- Job: close a service opening in the side of a grinding machine's hollow iron base, and keep abrasive dust out. There is one opening on the left and an equal one on the right.
- Opening: 350 mm wide, 275 mm high, corners of 25 mm radius. Its centre is the datum.
- Wall round it: flat, upright, cast iron 16 mm thick, which may be drilled and tapped. At least 55 mm is free on every side of the opening.
- Use: taken off to reach the feed nuts and the column's guide, or to put a lifting bar through the base. One person does this with a hand tool.
- Load: its own weight and an occasional knock.
- Number: 400 a year.

A flat plate is enough, because the wall round the opening is flat and nothing stands out of it. At 400 x 325 mm the panel laps over the wall by 25 mm on every side.

Four M5 screws hold it, on a rectangle of 380 x 304 mm. Their centres lie about 31 mm outside the opening's rounded corners, so each has full iron round its thread in the 16 mm wall. The holes of 5.5 mm leave 0.5 mm for errors in drilling the base. The pattern is symmetrical, so one panel fits both sides and either way up.

In 2 mm steel it weighs 400 × 325 × 2 × 7.85 / 1,000,000 = 2.0 kg, which one hand can hold while the other sets the screws.

It is cut by laser, which needs no tool for 400 a year, and painted.

CAD program (build123d, mm):

```python
"""Side panel."""

from build123d import *

PANEL_SIZE = (400, 325)
PANEL_HOLES = [(u, v) for u in (-190, 190) for v in (-152, 152)]
ADD = Mode.ADD
CUT = Mode.SUBTRACT
WAYS = {"+x": (1, 0, 0), "-x": (-1, 0, 0), "+y": (0, 1, 0), "-y": (0, -1, 0), "+z": (0, 0, 1), "-z": (0, 0, -1)}


def span(size):
    """From and to: given as a pair, or as one length about zero."""
    return tuple(sorted(size)) if isinstance(size, tuple) else (-size / 2, size / 2)


def outline(points):
    """A polygon; a third number rounds that corner, or chamfers it if it is negative."""
    with BuildSketch(mode=Mode.PRIVATE) as sketch:
        Polygon(*[p[:2] for p in points], align=None)
        for u, v, size in (p for p in points if any(p[2:])):
            (fillet if size > 0 else chamfer)(sketch.vertices().sort_by_distance((u, v, 0))[0], abs(size))
    return sketch.sketch


def disc(d, at=(0, 0)):
    """A circle, or one at each of a list of places."""
    with BuildSketch(mode=Mode.PRIVATE) as sketch:
        with Locations(*(at if isinstance(at, list) else [at])):
            Circle(d / 2)
    return sketch.sketch


def oblong(u, v, radius=0):
    (u0, u1), (v0, v1) = span(u), span(v)
    return outline([(*p, radius) for p in ((u0, v0), (u1, v0), (u1, v1), (u0, v1))])


def across(axis, level):
    """Where a sketch lies: it is drawn in (y, z) for x, (x, z) for y and (x, y) for z."""
    return {"x": Plane.YZ.offset(level), "y": Plane.XZ.offset(-level), "z": Plane.XY.offset(level)}[axis].location


def prism(axis, sketch, along, mode=ADD):
    """Extrudes a sketch or polygon along an axis."""
    start, end = span(along)
    extrude(across(axis, start) * (outline(sketch) if isinstance(sketch, list) else sketch), amount=end - start, dir=WAYS["+" + axis], mode=mode)


def block(x, y, z, mode=ADD, radius=0):
    prism("z", oblong(x, y, radius), z, mode)


def rod(axis, d, along, at=(0, 0), mode=ADD):
    prism(axis, disc(d, at), along, mode)


def bore(axis, d, along, at=(0, 0)):
    rod(axis, d, along, at, CUT)


CLEAR = {4: 4.5, 5: 5.5, 6: 6.6, 8: 9, 10: 11, 12: 13.5}

with BuildPart() as panel:
    block(*PANEL_SIZE, (0, 2), radius=6)
    bore("z", CLEAR[5], (0, 2), PANEL_HOLES)

result = panel.part
```
